To suit a growing child, each leg of a walking machine can be shifted sideways on the plate behind the child's hips, then clamped. This part is the shifting piece, 200 a year.

Distances run outward from the machine's middle; heights are from the middle of the slots in the plate behind.

- Rear: slides flat on that plate. M6 clamping screws pass through it at 140 and 184 mm, heights ±25.
- Above: a fixed guide, its underside at 49.15 mm, must keep the part level while it is loose.
- Front: the leg's bracket stands edge-on at 157 mm. Its edge has M6 threads at heights 0 and ±38.
- Front: an armrest's foot, with M6 screws at 210 mm, heights ±25.
- Loads: 35 N m from the leg's drive, and 100 N sideways at a foot 980 mm below.

A flat plate that clamps anywhere along its slots is enough, so I laser-cut it from 9.53 mm 6061: 94 by 98 mm, with 5 mm corners.

The back must stay smooth to slide. The bracket's three screws therefore enter from behind, with their heads countersunk flush with the face. An M6 cone is about 3.4 mm deep, which leaves 6 mm of plate under it. The same thickness gives the armrest's screws 9.5 mm of thread, so they need no nuts behind.

At 98 mm high, the plate's top edge runs 0.15 mm under the guide along the 84 mm between its corners, and this keeps the leg level while the screws are loose.

The push at the foot twists the joint with 98 N m. The four clamping screws sit 33 mm from their centre, so friction must hold about 740 N at each. Anodising finishes the sliding face.

The model, in OpenSCAD:

```openscad
// Slide plate. X outward from the robot's middle; the face on the pelvis plate is z = 0.

$fn = 96;

PLATE_10 = 9.53;
PLATE_16 = 15.88;
CLEAR_6 = 6.6;
SLIDE_H = 98;
SLIDE_IN = 130;
SLIDE_OUT = 224;
SLIDE_R = 5;
SLIDE_SCREW_Y = [140, 184];
SLIDE_SCREW_Z = 25;
BRACKET_SCREWS = [-38, 0, 38];
ARM_Y = 210;
SOCKET_SCREW_Z = 25;
OUTPUT_Y = 165;
eps = 0.01;

// A hole up from z = 0, open at both ends.
module bore(d, depth) {
    translate([0, 0, -eps])
        cylinder(d = d, h = depth + 2 * eps);
}

// A clearance hole that takes an ISO 10642 head, sunk into the face at z = 0.
module countersunk(m, clear, depth) {
    head_r = 1.12 * m;
    bore(clear, depth);
    translate([0, 0, -eps])
        cylinder(r1 = head_r + eps, r2 = clear / 2, h = head_r - clear / 2 + eps);
}

difference() {
    linear_extrude(PLATE_10)
        translate([(SLIDE_IN + SLIDE_OUT) / 2, 0])
            offset(r = SLIDE_R)
                square([SLIDE_OUT - SLIDE_IN - 2 * SLIDE_R, SLIDE_H - 2 * SLIDE_R], center = true);

    for (x = SLIDE_SCREW_Y, y = [-SLIDE_SCREW_Z, SLIDE_SCREW_Z])
        translate([x, y, 0])
            bore(CLEAR_6, PLATE_10);

    for (y = [-SOCKET_SCREW_Z, SOCKET_SCREW_Z])
        translate([ARM_Y, y, 0])
            bore(6, PLATE_10);

    for (y = BRACKET_SCREWS)
        translate([OUTPUT_Y - PLATE_16 / 2, y, 0])
            countersunk(6, CLEAR_6, PLATE_10);
}
```
